Contact pin for a three-pole M8 plug; 150,000 a year. Distances run back from the plug's mouth.

- Front: enters a socket contact made for Ø1.0 pins with round tips. It stands free from just inside the mouth to the cup's floor at 7.
- Seat: a hole in PA6, Ø1.1 from 7 to 10, then Ø1.35 and widening towards the rear. The pin goes in from behind and must stop at 10.
- Rear: a stranded 0.1 mm² core is soldered on before the pin meets the plastic, and must stay on the axis.
- Plugging pushes the pin back with 8 N; unplugging pulls it forward.
- Current: up to 0.12 A at up to 30 V.
- Contact must stay good through repeated plugging in damp air.

At 150,000 a year, a pin this small is cheapest headed from wire. Heading favours diameters that grow one way only, and pressing in from behind wants the same: Ø1.0 at the contact, Ø1.18 at the seat, Ø1.3 at the tail. Brass C260 forms well cold, and gold over nickel keeps the contact clean.

The seat is 0.08 larger than its hole. Two rolled grooves, 0.4 wide, go down to Ø1.08, just under the hole's size, so the plastic can close into them and resist the 8 N push. A short cone at 7 leads the seat in. The tail's step meets the plastic at 10 and stops forward movement.

The tail ends at 13 with a cup, Ø0.7 and 2 deep, which centres the core and holds the solder inside a 0.3 wall. The tip is a full radius and starts 0.1 inside the mouth.

The part in FreeCAD (millimetres):

```python
"""Pin."""

import math

import FreeCAD as App
import Part
from FreeCAD import Vector

LEAD_IN = 0.15
PIN_D = 1
PIN_SETBACK = 0.1
CUP_DEPTH = 7
TAIL_D = 1.3
TAIL_AT = 10
TAIL_END = 13
PIN_HOLE, PRESS = 1.1, 0.08  # the pin's seat, still tight in the widest moulded hole
BITE, BITE_ATS, BITE_W = 0.1, (8, 9), 0.4  # grooves in it, which the plastic closes into
WIRE_CUP_D, WIRE_CUP_L = 0.7, 2

r, seat = PIN_D / 2, (PIN_HOLE + PRESS) / 2
groove = seat - BITE / 2

points = [(r, PIN_SETBACK + r), (r, CUP_DEPTH), (seat, CUP_DEPTH + LEAD_IN)]
for z in BITE_ATS:
    points += [(seat, z), (groove, z), (groove, z + BITE_W), (seat, z + BITE_W)]
points += [(seat, TAIL_AT), (TAIL_D / 2, TAIL_AT), (TAIL_D / 2, TAIL_END), (0, TAIL_END), (0, PIN_SETBACK)]

tip = Part.Arc(
    Vector(0, 0, PIN_SETBACK),
    Vector(r * math.sin(math.pi / 4), 0, PIN_SETBACK + r - r * math.cos(math.pi / 4)),
    Vector(r, 0, PIN_SETBACK + r),
).toShape()
outline = Part.makePolygon([Vector(x, 0, z) for x, z in points])
profile = Part.Face(Part.Wire([tip] + outline.Edges))
pin = profile.revolve(Vector(0, 0, 0), Vector(0, 0, 1), 360)

wire_cup = Part.makeCylinder(WIRE_CUP_D / 2, WIRE_CUP_L, Vector(0, 0, TAIL_END - WIRE_CUP_L))
result = pin.cut(wire_cup)
Part.show(result)
```
